We need the deck of the floor stand under a welding robot, 400 a year. Take the robot's turning axis as x = y = 0 and the floor as z = 0.

- The robot's cast foot rests on the deck at z = 130. It covers x from −316 to 350 and y to ±350.
- Four M20 bolts at (±218, ±218) pass into threaded bars underneath. The bars are 720 mm long, 50 wide and 30 deep, and run along y.
- Two 12 mm dowels at (228, 186) and (−228, −186) locate the foot in those bars.
- Upright end plates, welded in later, have their outer faces at x = 524 and −374.

A bolt pulls up with as much as 4 kN, and the robot twists the stand with 2,400 N m. The stand may be up to 900 mm wide. It lives on shop floors among spatter and fork-lifts.

The deck has to carry the foot at 130 mm and bring its load down to the floor along both sides. I make deck and sides from one 6 mm S235 blank, laser-cut and bent down twice. Separate sides would need two long corner welds, which pull the deck out of flat.

The width is 770 mm. With a 12 mm inside radius the bends start 18 mm in from each side, so the deck is flat to y = ±367 and the 700 mm foot sits wholly on the flat. Inside there are 758 mm, enough for the 720 mm bars. The length runs from −380 to 530, 6 mm past each end plate, which leaves a ledge for its weld.

The bars hold the threads and dowels, so the deck needs only free holes: 24 mm for the M20 bolts and 16 mm for the dowels. Bent and welded sheet then never has to agree with a reamed hole.

CAD program (build123d, mm):

```python
"""Plinth top."""

import math
from build123d import *

X = Vector(1, 0, 0)
Y = Vector(0, 1, 0)
CLEARANCE = {3: 3.4, 4: 4.5, 5: 5.5, 6: 6.6, 8: 9, 10: 11, 16: 18, 20: 22}
LARGE_DOWEL = (12, 40)
PLINTH_X, PLINTH_WIDTH, PLINTH_HEIGHT, PLINTH_PLATE, PLINTH_BEND = (-380, 530), 770, 130, 6, 12
FOOT_BOLT = 218
FOOT_BOLTS = [(sx * FOOT_BOLT, sy * FOOT_BOLT) for sx in (1, -1) for sy in (1, -1)]
FOOT_PIN = (228, 186)  # two dowels, across a diagonal, locate the base
FOOT_PINS = [(s * FOOT_PIN[0], s * FOOT_PIN[1]) for s in (1, -1)]


def cornered(points):
    """The edges of a closed outline, each as two or three points. A third number on a point is a chamfer, or a radius if negative."""
    corners = []
    for k, point in enumerate(points):
        p = Vector(*point[:2])
        size = point[2] if len(point) > 2 else 0
        a, b = ((Vector(*points[j % len(points)][:2]) - p).normalized() for j in (k - 1, k + 1))
        if size < 0:
            half = math.radians(a.get_angle(b)) / 2
            corners.append([p - a * size / math.tan(half), p - (a + b).normalized() * size * (1 / math.sin(half) - 1), p - b * size / math.tan(half)])
        else:
            corners.append([p + a * size, p + b * size] if size else [p])
    return [edge for c, after in zip(corners, corners[1:] + corners[:1]) for edge in (c, [c[-1], after[0]]) if len(edge) > 1]


def wire_of(edges):
    return Wire([Edge.make_line(*e) if len(e) == 2 else Edge.make_three_point_arc(*e) for e in edges])


def profile(points, plane=Plane.XZ):
    return plane * Face(wire_of(cornered(points)))


def channel(width, depth, t, r):
    """A bent U, open toward +v, with the outside of its back on v = 0."""
    w = width / 2
    return [(-w, depth), (-w, 0, -r - t), (w, 0, -r - t), (w, depth), (w - t, depth), (w - t, t, -r), (t - w, t, -r), (t - w, depth)]


with BuildPart() as top:
    section = profile(channel(PLINTH_WIDTH, PLINTH_HEIGHT, PLINTH_PLATE, PLINTH_BEND), Plane((PLINTH_X[1], 0, PLINTH_HEIGHT), x_dir=Y, z_dir=-X))
    extrude(section, PLINTH_X[1] - PLINTH_X[0], -X)
    with Locations(*FOOT_BOLTS):
        Hole(CLEARANCE[20] / 2 + 1)
    with Locations(*FOOT_PINS):
        Hole(LARGE_DOWEL[0] / 2 + 2)

result = top.part
```
